Cables cross a robot joint along its axis, inside a motor shaft that spins at up to 3,030 rpm. They need a guard that turns with the joint's output and also carries the output's angle to a sensor at the rear. Distances are from the output seam, into the joint.

- The output flange has a 20.05 mm bore from −2 to 3, with a flat face at 3.
- The spinning shaft has a 23 mm bore, from 3.5 to 101.
- A 20 × 27 × 4 mm ball bearing sits from 105 to 109. It must slide on and off and keep a little axial play.
- The encoder's ring, bore 20 mm, stands against that bearing and ends at 120.7. Two M2 set screws hold it.
- A circuit board begins at 122.

The cables need 16 mm clear to twist in, inside a 0.5 mm liner. Drag stays under 1 Nm. Build 900 a year.

The cables and the liner ask for a 17 mm bore, and the shaft leaves 23 mm outside. I turn the guard from drawn 6061-T6 tube, 22 mm across in its middle. That leaves a 2.5 mm wall and 0.5 mm of air to the spinning shaft.

The front end is turned to 20 mm over 5 mm and bonded into the flange, with a 0.025 mm glue line. The shoulder behind it stops on the flange's face and sets the length. At 1 Nm the glue sees 1,000 / (10 × 314 mm²) = 0.3 MPa.

The rear end is 19.99 mm over its last 16 mm, so bearing and encoder ring slide on and the joint can be opened again. Its shoulder ends at 104.7, which gives the bearing 0.3 mm of play. The tube stops flush with the ring at 120.7, short of the board. Edges at both mouths are broken by 0.3 mm to spare the liner.

The model, in build123d:

```python
"""Large cable tube."""

from build123d import *

SINK_RUN_OUT = 1
LEAD_IN = 0.5
BEARING_FIT = 0.005  # on the radius of a k5 journal or an H6 seat, off that of a g5 journal or an N7 seat
SPRING_T, TUBE_FLOAT = 1, 0.3  # fitted height of the motor's wave spring, and axial room of the cable tube in its bearing
BOARD_T = 1.6
RATIO = 101  # 100:1 set with the flexspline held and the circular spline driving
EFFICIENCY = 0.75  # of gear and seals
BAND_STRETCH = 0.02
BOARD_STUD = 12
SEAM_PIN_EDGE = 1.5
RING_HUB = (4.5, 3.2)


class Module:
    """One size of joint. z runs from the output seam to the cap, and the branch points along +x."""

    def __init__(self, **sizes):
        self.__dict__.update(sizes)
        self.rated = min(round(self.motor_torque * RATIO * EFFICIENCY), self.gear_limit)  # what motor and gear both bear without a pause
        self.band_r = self.r - self.band_t
        self.band_bore_r = round(self.band_r * (1 - BAND_STRETCH), 1)
        self.pin_z = -SEAM_PIN_EDGE * self.seam_pin
        self.spigot_l = -2 * self.pin_z
        self.socket_l = self.spigot_l + 1
        self.spline_z = self.flange_t
        self.bearing_z = self.spline_z + self.spline_t
        self.brim_z = self.bearing_z + self.bearing_t
        self.plate_z = self.brim_z + self.brim_t
        self.foot_z = self.plate_z + self.plate_t
        self.seat_z = self.foot_z + self.foot_t
        self.sleeve_z = self.seat_z + self.seat_t
        self.front_z = self.foot_z - LEAD_IN - self.motor_bearing[2]
        self.spring_z = self.front_z - SPRING_T
        self.shaft_seal_z = self.spring_z - 1.5
        self.stator_z = self.foot_z + 1
        self.stack_z = self.stator_z + self.winding_l
        self.wall_z = self.stator_z + self.stator_l + 1.5
        self.brake_z = self.wall_z + self.fixed_bearing[2] + 1.5
        self.rear_z = self.brake_z + 1 - self.fixed_bearing[2]
        self.motor_ring_z = self.brake_z + self.brake_l + 1
        self.carrier_z = self.motor_ring_z + self.ring_t + 0.5 + self.head_t
        self.deck_z = self.brake_z + self.carrier_l
        self.output_ring_z = self.deck_z + self.head_t + 0.5
        self.tube_end_z = self.output_ring_z + self.ring_t + RING_HUB[1]
        self.tube_seal_z = self.spline_z - self.tube_seal[2]
        self.board_z = self.deck_z + BOARD_STUD
        self.boss_z = self.board_z + BOARD_T + self.cap_stud
        self.branch = Pos(self.branch_x, 0, self.branch_z) * Rot(0, 90, 0)
        self.rim = Plane(Pos(0, 0, self.rim_z) * Rot(0, -self.slant, 0))


LARGE = Module(
    name="Large", r=58, wall=4, branch_x=72, branch_z=73, blend=5, rim_z=120, slant=17, length=148, cap_edge=6, cap_wall=2.5, band_w=11, band_t=2, chevron=(45, 62, 90),
    spigot_r=49, pocket_r=42.5, pocket_z=-2, track_r=51, lip_w=5, seam_screw=(4, 14), screws=8, dowel=3, seam_pin=4, pin_angles=(10, 80, 125, 190, 260, 325),  # seam
    gear="size 25", gear_r=55, flange_t=7, spline_r=42.5, spline_t=12, pitch_r=31.75, bearing_t=18, race_r=46, brim_t=3,  # gear
    outer_r=51, outer_screw=(4, 35), inner_r=38.5, inner_screw=(4, 35), plate_t=3, foot_t=4, seat_t=12,  # bolt circles
    motor="85 mm 48 V 500 W", stator_r=42.5, gap_r=30.5, stator_l=27, winding_l=4.5, rotor_r=17, can_r=45.5,  # motor: 16 kPa on a gap of 60 by 18, wound for 0.16 N m/A
    motor_bearing=(30, 42, 7, "6806"), tube_bearing=(20, 27, 4, "6704"), shaft_seal=(40, 5), tube_seal=(28, 35, 4), preload=60, hub_r=25, shaft_bore=23, tube=(22, 17),
    fixed_bearing=(30, 42, 7, "F6806", 45, 1.5),  # with its flange; it takes the wave generator's thrust, 120 N at peak torque
    brake="2 Nm 24 V", brake_r=32, brake_l=15, brake_bolt_r=28.5, brake_screw=(3, 20), ring_r=24.5, ring_t=4, head_t=3, bits=20,
    carrier_l=29, carrier_bore_r=37.5, carrier_screw=(3, 35), stud_r=41.5, cap_stud=16, board_r=50,
    motor_lead=(3.5, 34.5, 5), phase_wire=1.6, motor_window=(30.2, 13), lead_r=29, harness=(4.5, 3), tube_plug_r=37, branch_plug=(21, 8),
    motor_socket=(-42, 0), motor_plug_h=17, brake_socket=(37, -12), encoder_socket=(13, 36),  # on top of the board
    motor_torque=1.6, gear_limit=140, peak=150,  # N m; the gear's limit is its highest mean torque, the peak is the drive's current limit
    grams=dict(spline=205, flexspline=110, generator=170, outer=380, inner=400, stator=480, rotor=185, brake=230, disc=30, ring=18, output_ring=55))


def chamfered(points):
    """An outline whose corners (r, z, c) are broken by c."""
    out = []
    for k, (r, z, *c) in enumerate(points):
        for other in (points[k - 1], points[(k + 1) % len(points)]) if c else [None]:
            step = (Vector(*other[:2]) - Vector(r, z)).normalized() * c[0] if c else Vector()
            out.append((r + step.X, z + step.Y))
    return out


def outline(points, plane=Plane.XY, corner=0):
    with BuildSketch(plane) as sketch:
        Polygon(*points, align=None)
        if corner:
            fillet(sketch.vertices(), corner)
    return sketch.sketch


def turn(points, at=Location(), mode=Mode.ADD):
    """Revolves an (r, z) outline about the z axis of at."""
    revolve(at * outline(chamfered(points), Plane.XZ), at.z_axis, mode=mode)


def drill(holes):
    cutters = []
    for hole in holes:
        r, mouth = hole.d / 2, (hole.tap or hole.ream or hole.d) / 2
        side = [(hole.sink / 2 + SINK_RUN_OUT, -SINK_RUN_OUT), (r, hole.sink / 2 - r)] if hole.sink else [(mouth, 0)]
        if hole.head:
            side = [(hole.head[0] / 2, 0), (hole.head[0] / 2, hole.head[1]), (r, hole.head[1])]
        if mouth > r:
            side += [(mouth, hole.tap_depth), (r, hole.tap_depth)]
        with BuildPart(mode=Mode.PRIVATE) as cutter:
            turn([(0, side[0][1]), *side, (r, hole.depth), (0, hole.depth + 0.6 * r)], Plane(hole.at, z_dir=hole.along).location)
        cutters.append(cutter.part)
    if cutters:
        add(cutters, mode=Mode.SUBTRACT)


def tube_seat_r(j):
    return j.tube_bearing[0] / 2


def tube_shoulder_z(j):
    return j.deck_z - 1 - j.tube_bearing[2] - TUBE_FLOAT


def tube_profile(j):
    """Bonded in the flange. Bearing and encoder ring slide on the other end, so that the joint opens again."""
    outside, bore, root, seat, shoulder = j.tube[0] / 2, j.tube[1] / 2, tube_seat_r(j), tube_seat_r(j) - BEARING_FIT, tube_shoulder_z(j)
    return [(bore, j.pocket_z, 0.3), (root, j.pocket_z, 0.3), (root, j.tube_seal_z), (outside, j.tube_seal_z), (outside, shoulder), (seat, shoulder), (seat, j.tube_end_z, 0.3), (bore, j.tube_end_z, 0.3)]


j = LARGE
points = tube_profile(j)
holes = ()

with BuildPart() as part:
    turn(points)
    drill(holes)

result = part.part
```
